One side beam for the shorter section of a robot track's welded frame. It carries a guide rail on separately milled seats. 50 a year; the shop's mill takes 1.3 m.

Datum: the track's end, the beam's underside and its upright middle plane; x toward the splice.
- The splice flange is welded on at x = 3,960. Cross beams meet the inner side at x = 400, 1,467, 2,533 and 3,600, each with a foot opposite.
- Five rail seats of 800 mm lie on top in a 3 mm bed of epoxy, from x = 0 on; the last bridges the splice. Each takes six M8 screws, at its middle and ±300 mm, 32.5 mm inward and 33 mm outward of the middle plane. The seats' height above the floor puts the beam's top at 150 mm.
- Two covers of 1,980 mm lie on the outer side. Each takes M6 screws at its middle, ±470 and ±940 mm, at heights 97 and 121 mm.
- Load: 5.9 kN from a carriage, anywhere.

At nearly 4 m this beam can't be milled, so it is asked only for stiffness and threads; the loose seats bring the accuracy, as each is jacked into line in its epoxy, which takes up the tube's bow. Square tube of 150 mm with 8 mm walls, in S235, is sawn to 3,960 mm.

Between feet 1,067 mm apart, 5.9 kN at mid-span bends it about 0.05 mm. The 8 mm wall also gives an M8 screw one diameter of thread, so no nuts or inserts are needed inside the tube.

The seat holes are counted from the track's end, because the row of seats is 4,000 mm long and overhangs the beam by 40 mm, across the splice. Their pattern is therefore 20 mm off the beam's middle, and the beam has a definite left and right end. These thirty threads are made through the seats once those are in line. The twenty M6 threads for the covers are symmetrical.

The part in build123d (millimetres):

```python
"""Near short beam.

Here x = 0 is the middle of its length, with the track's end at x = 1980 and the splice at x = -1980;
y = 0 is the track's middle plane, 372 inward of the beam's own, and z = 0 is the floor, 25 under the beam.
"""

import math
from functools import cache
from build123d import *

TRACK_L = 10000
TRACK_W = 898
SPLICE_X = -1020
SPLICE_T = 20
BEAM, BEAM_WALL, BEAM_Z = 150, 8, 25  # square tube
BEAM_Y, BEAM_TOP = 372, BEAM_Z + BEAM
SHORT_L = TRACK_L / 2 + SPLICE_X - SPLICE_T
SHORT_SEAT_L = 800
SEAT_W = 120
SEAT_Y = 360
SEAT_PITCH = 300
RAIL_W = 34
RACK_Y = 298
RACK_W = 26
COVER_T = 2
COVER_SHORT = SHORT_L / 2
COVER_END = 50
COVER_ROWS = (122, 146)
LEFT = (0, 1, 0)
FRONT = (1, 0, 0)
CUT, ADD = Mode.SUBTRACT, Mode.ADD


def on(way, x=0, y=0, z=0):
    """A place whose z points out of a face, the way a tool or a screw comes from."""
    return Plane((x, y, z), x_dir=(0, 1, 0) if way[0] else (1, 0, 0), z_dir=way).location


def grid(place, dx, dy, nx=2, ny=2):
    return [place * Pos((i - (nx - 1) / 2) * dx, (j - (ny - 1) / 2) * dy, 0) for i in range(nx) for j in range(ny)]


def lift(places, height):
    return [place * Pos(0, 0, height) for place in places]


def rod(d, start, end, places=Location(), mode=ADD):
    with Locations(*lift(places if isinstance(places, list) else [places], (start + end) / 2)):
        Cylinder(d / 2, abs(end - start), mode=mode)


def drill(places, d, depth):
    rod(d, -depth, 0, places, CUT)


def outline(points):
    """A face through corners (x, y) or (x, y, radius)."""
    corners, edges, ends = [Vector(*p[:2]) for p in points], [], []
    for k, p in enumerate(points):
        here = corners[k]
        a, b = (corners[k - 1] - here).normalized(), (corners[(k + 1) % len(points)] - here).normalized()
        r, half = p[2] if len(p) > 2 else 0, math.radians(a.get_angle(b)) / 2
        ends.append((here + a * r / math.tan(half), here + (a + b).normalized() * (r / math.sin(half) - r), here + b * r / math.tan(half)) if r else (here, None, here))
    for (start, middle, end), following in zip(ends, ends[1:] + ends[:1]):
        if middle is not None:
            edges.append(Edge.make_three_point_arc(start, middle, end))
        if (following[0] - end).length > 1e-6:
            edges.append(Edge.make_line(end, following[0]))
    return Face(Wire(edges))


def rect(x0, x1, y0, y1, r=0):
    return outline([(x0, y0, r), (x1, y0, r), (x1, y1, r), (x0, y1, r)])


def square(w, h, r=0):
    return rect(-w / 2, w / 2, -h / 2, h / 2, r)


def prism(face, start, end, place=Location(), mode=ADD, draft=0):
    """The face, drawn from start to end along the place's z."""
    solid = Solid.extrude(face, (0, 0, end - start))
    if draft:
        solid = Solid.extrude_taper(face if face.normal_at().Z * (end - start) > 0 else -face, (0, 0, end - start), draft)
    add(place * Pos(0, 0, start) * solid, mode=mode)


def box_tube(w, h, wall, start, end, place=Location()):
    """Cold-formed hollow section, EN 10219."""
    prism(square(w, h, 2 * wall), start, end, place)
    prism(square(w - 2 * wall, h - 2 * wall, wall), start, end, place, CUT)


def cover_screws(length):
    """Pairs along a cover's lower edge, about every half metre."""
    count = round(length / 500) + 1
    return grid(on(LEFT, 0, TRACK_W / 2, sum(COVER_ROWS) / 2), (length - 2 * COVER_END) / (count - 1), COVER_ROWS[1] - COVER_ROWS[0], count, 2)


SHOULDER = (RACK_Y + RACK_W - SEAT_Y, BEAM_Y - RAIL_W / 2 - SEAT_Y)
SEAT_ROWS = (sum(SHOULDER) / 2, SEAT_W / 2 - 15)


def seat_screws(length):
    """Pairs that hold a seat down: one in its shoulder, one outside the rail."""
    return [p for y in SEAT_ROWS for p in grid(Pos(0, y, 0), SEAT_PITCH, 0, round(length / SEAT_PITCH), 1)]


def beam(length, cover, seat, shift=0):
    """The seats' threads are drilled from the seats, once these are in line; shift is how far their row lies off the beam's middle."""
    with BuildPart() as tube:
        box_tube(BEAM, BEAM, BEAM_WALL, -length / 2, length / 2, on(FRONT, 0, BEAM_Y, BEAM_Z + BEAM / 2))
        drill([middle * screw for middle in grid(Location(), cover, 0, round(length / cover), 1) for screw in lift(cover_screws(cover), -COVER_T)], 6, BEAM_WALL)
        drill([middle * screw for middle in grid(Pos(shift, SEAT_Y, BEAM_TOP), seat, 0, round(length / seat), 1) for screw in seat_screws(seat)], 8, BEAM_WALL)
    return tube.part


@cache
def make_near_short_beam():
    return beam(SHORT_L, COVER_SHORT, SHORT_SEAT_L, -SPLICE_T)


result = make_near_short_beam()
```
